Two hundred times a year, a wheel motor needs a part that holds its stator and brake on a fixed 17 mm axle, sealed in and passing on 26 N m. Along the axle, in mm outward from the wheel's middle plane, it fits between a collar ending at -21.5 and a circlip at 11, over a 5 mm key, 28 long with round ends, that stands 2 out toward +y; the stator has an 88 bore, spans -17 to 23, and has a terminal block reaching in to radius 33 from 16 outward, while the wheel's turning cover has a 42 mm boss that reaches in to 14. Against the inboard face at -21.5 come a 16 N m brake on four M4 screws on a 73 circle at 45 degrees, a sensor on two M3 screws at (±6, -20), and a lead that needs an 8 mm passage at (0, 23).

The stator must run true to the axle, so I turn the part from 6061 with seat and bore in one chucking.

It is a cup: a 4 mm web, a hub and a thin rim. The rim seats the stator on 87.94 mm, which leaves a gap for adhesive. At 26 N m the bond carries 591 N over some 10,000 mm², or 0.06 MPa. A lip 1.5 mm high stops the stator at -17.

The recess between hub and rim takes the terminal block, and the hub ends at 11, so the cover's boss turns 3 mm clear of it. The hub is 28 mm across, which leaves 3.2 mm over the keyway. On the key's flank the peak torque gives 26 / 0.0085 / (23 x 2) = 66 MPa, well within 6061.

The web carries the brake's four 4.5 mm holes, two M3 threads for the sensor and the lead's passage. Each brake screw takes about 110 N.

CAD program (FreeCAD, mm):

```python
"""Stator carrier."""

import math
import FreeCAD as App
import Part
from FreeCAD import Vector

CLEAR = {3: 3.4, 4: 4.5, 5: 5.5, 8: 9}  # clearance holes, ISO 273 medium


def ring(radius, count, start=0):
    """Points spaced evenly on a circle."""
    return [(radius * math.cos(math.radians(start + 360 * k / count)), radius * math.sin(math.radians(start + 360 * k / count))) for k in range(count)]


AXLE_D = 17
STACK_ZS = (-17, 23)
STATOR_ID = 88
WEB_AT, WEB_T, CARRIER_HUB = -21.5, 4, (28, 11)  # the hub's diameter, and where it ends
KEY = (28, 5, 5)
KEY_DEPTHS = (3, 2.3)
STATOR_LEAD, STATOR_LEAD_D = (0, 23), 8  # its hole in the carrier's web
BRAKE_SCREWS = ring(36.5, 4, 45)
READER_SCREWS = [(-6, -20), (6, -20)]


def section(points):
    """A closed outline on XZ: the (radius, height) half section of a round piece."""
    corners = [Vector(r, 0, z) for r, z in points]
    return Part.Face(Part.makePolygon(corners + corners[:1]))


def pierce(shape, d, points, z, depth=4):
    """Round holes, to a depth on both sides of each place."""
    return shape.cut([Part.makeCylinder(d / 2, 2 * depth, Vector(x, y, z - depth)) for x, y in points])


CARRIER_R, CARRIER_TOP = STATOR_ID / 2 - 0.03, STACK_ZS[1] - 2  # the stack is bonded on
CARRIER_RECESS = (CARRIER_HUB[0] / 2, STATOR_ID / 2 - 2.5)
CARRIER_BORE = AXLE_D + 0.02  # the gap for a retaining compound
(hub, rim), floor = CARRIER_RECESS, WEB_AT + WEB_T
CARRIER_PROFILE = [
    (CARRIER_BORE / 2 + 0.5, WEB_AT), (CARRIER_R + 1.5, WEB_AT), (CARRIER_R + 1.5, STACK_ZS[0]), (CARRIER_R, STACK_ZS[0]), (CARRIER_R, CARRIER_TOP - 0.5),
    (CARRIER_R - 0.5, CARRIER_TOP), (rim, CARRIER_TOP), (rim, floor), (hub, floor), (hub, CARRIER_HUB[1]),
    (CARRIER_BORE / 2, CARRIER_HUB[1]), (CARRIER_BORE / 2, WEB_AT + 0.5)]

carrier = section(CARRIER_PROFILE).revolve(Vector(0, 0, 0), Vector(0, 0, 1), 360)
carrier = carrier.cut(Part.makeBox(KEY[1], AXLE_D / 2 + KEY_DEPTHS[1], CARRIER_TOP - WEB_AT, Vector(-KEY[1] / 2, 0, WEB_AT)))
carrier = pierce(carrier, CLEAR[4], BRAKE_SCREWS, WEB_AT, WEB_T + 1)
carrier = pierce(carrier, STATOR_LEAD_D, [STATOR_LEAD], WEB_AT, WEB_T + 1)
carrier = pierce(carrier, 3, READER_SCREWS, WEB_AT, WEB_T + 1)

result = carrier.removeSplitter()
Part.show(result)
```
